The operator's console of an outdoor machine is a folded aluminium shell, open at both ends. This part closes one end and carries the shell on the floor. Measure back from the shell's front face and up from the floor.

- Shell, outside: the top is 275 mm up and runs from 0 to 87 mm back. A face then slopes down to 158 mm back at 43 mm up, and a rear wall drops from there.
- The shell's front wall reaches only 78 mm down from the top.
- A 40 mm square chassis tube crosses from 116 to 156 mm back, its top 37 mm up.
- A fixing strip on the floor, 4 to 28 mm back, joins both ends.
- People lean on the console with 300 N.
- Rain; bare hands touch the edges. 400 a year.

A flat plate does both jobs. I cut it by laser from 2 mm 5052 sheet, which welds to the aluminium shell, and tumble it so that hands meet no sharp edge.

Its outline follows the outside of the shell. The plate lies against the shell's end and covers the sheet's edge, so one seam closes the joint against rain.

Below the front wall the plate carries on straight down to the floor. That gives it a foot 114 mm long, reaching past the fixing strip, to which it is welded. Leaning fore and aft puts 150 N × 275 mm / 4332 mm³ = 10 MPa on each plate. At the rear a step clears the chassis tube by 2 mm in front and 1 mm above, so the finished console can be lowered over it.

Corners have a 3 mm radius. The plate has no holes and no folds, so the same piece fits either end.

CAD program (FreeCAD, mm):

```python
"""Console side, seen from the side: X points forward and Y up. The shell's front face is at x = -36, the floor at y = 313."""

from math import radians, tan

import FreeCAD as App
import Part
from FreeCAD import Vector

BIG = 40
RAIL_Z = 290
RAIL_REAR = -192
RAIL_TOP = RAIL_Z + BIG / 2
REAR_X = RAIL_REAR + BIG / 2
REAR_Z = RAIL_TOP + BIG / 2
FLOOR_T = 3
FLOOR_Z = RAIL_TOP + FLOOR_T
CONSOLE_T = 2
CONSOLE_FRONT = -36
CONSOLE_LEAN = 17
CONSOLE_EDGE = (-123, 588)  # x, y of the upper rear edge
CONSOLE_TOP = CONSOLE_EDGE[1]
CONSOLE_KNEE = CONSOLE_TOP - (CONSOLE_EDGE[0] - RAIL_REAR + CONSOLE_T) / tan(radians(CONSOLE_LEAN))


def plate(points, t, r):
    """A polygon with corner radius r, t thick about its plane."""
    corners = [Vector(x, y, -t / 2) for x, y in points]
    face = Part.Face(Part.makePolygon(corners + corners[:1]))
    solid = face.extrude(Vector(0, 0, t))
    return solid.makeFillet(r, [e for e in solid.Edges if e.BoundBox.ZLength > t / 2])


def make_console_side():
    back, step = RAIL_REAR - CONSOLE_T, (REAR_X + BIG / 2 + 2, REAR_Z + BIG / 2 + 1)
    return plate([(CONSOLE_FRONT, FLOOR_Z), (CONSOLE_FRONT, CONSOLE_TOP), CONSOLE_EDGE, (back, CONSOLE_KNEE), (back, step[1]), step, (step[0], FLOOR_Z)], CONSOLE_T, 3)


result = make_console_side()
Part.show(result)
```
